- Plain bearing for the upper end of a small gear shaft in a servo. Two per servo, 8,000 a year.
- It sits in a blind hole in aluminium: 2.00 across (±0.005), 2.1 deep.
- The shaft is hardened steel, its journal 1.38 across and 2.1 long, with a 0.1 fillet at the shoulder and a 0.3 chamfer at the end.
- The shaft's shoulder, wider than the hole, must run on the bearing and never on the aluminium. The shaft has 0.05 of end play.
- The worst of the two places sees about 215 N at stall and a third of that for long spells, at 280 rpm; the other turns at 770 rpm.
- Grease is put in once, at assembly.

A slow, heavily loaded journal with grease for life suits phosphor bronze. On the 1.65 mm where both bore and journal are at full diameter, 215 N gives 215 / (1.38 x 1.65) = 94 MPa at stall and about 31 MPa in long use.

- Length is 2.2, so the face stands 0.1 proud of the aluminium and takes the shoulder.
- The outside is 2.015, for a press of 0.015 in the seat. The end that goes in first has a 0.1 chamfer.
- The bore is reamed to 1.40. Pressing closes it by about half of the 0.02 of play, so about 0.01 is left to run in.
- A lead-in of 0.1 at the thrust face guides the journal and clears the fillet at its shoulder.

The wall is 0.3. Such a small round part is turned from bar and reamed in the same chucking, which keeps bore and outside concentric.

The model, in FreeCAD:

```python
"""Short bush."""

from math import radians, tan
import FreeCAD as App
import Part
from FreeCAD import Vector

EDGE = 0.1
BUSH_BORE = 1.4
BUSH_SEAT = 2
BUSH_PRESS = 0.015
SHORT_BUSH = (BUSH_BORE, 2.2)


def seat(d, deep, lead_in=EDGE, slope=45):
    """The room of a flat-bottomed hole with a lead-in, down from z = 0."""
    room = Part.makeCylinder(d / 2, deep, Vector(0, 0, -deep))
    cone = Part.makeCone(d / 2, d / 2 + lead_in * tan(radians(slope)), lead_in, Vector(0, 0, -lead_in))
    return room.fuse(cone).removeSplitter()


def bush(bore, long):
    """z = 0 is the thrust face."""
    part = Part.makeCylinder((BUSH_SEAT + BUSH_PRESS) / 2, long, Vector(0, 0, -long))
    lowest = min(part.Edges, key=lambda e: e.CenterOfMass.z)
    part = part.makeChamfer(EDGE, [lowest])
    return part.cut(seat(bore, long)).removeSplitter()


result = bush(*SHORT_BUSH)
Part.show(result)
```
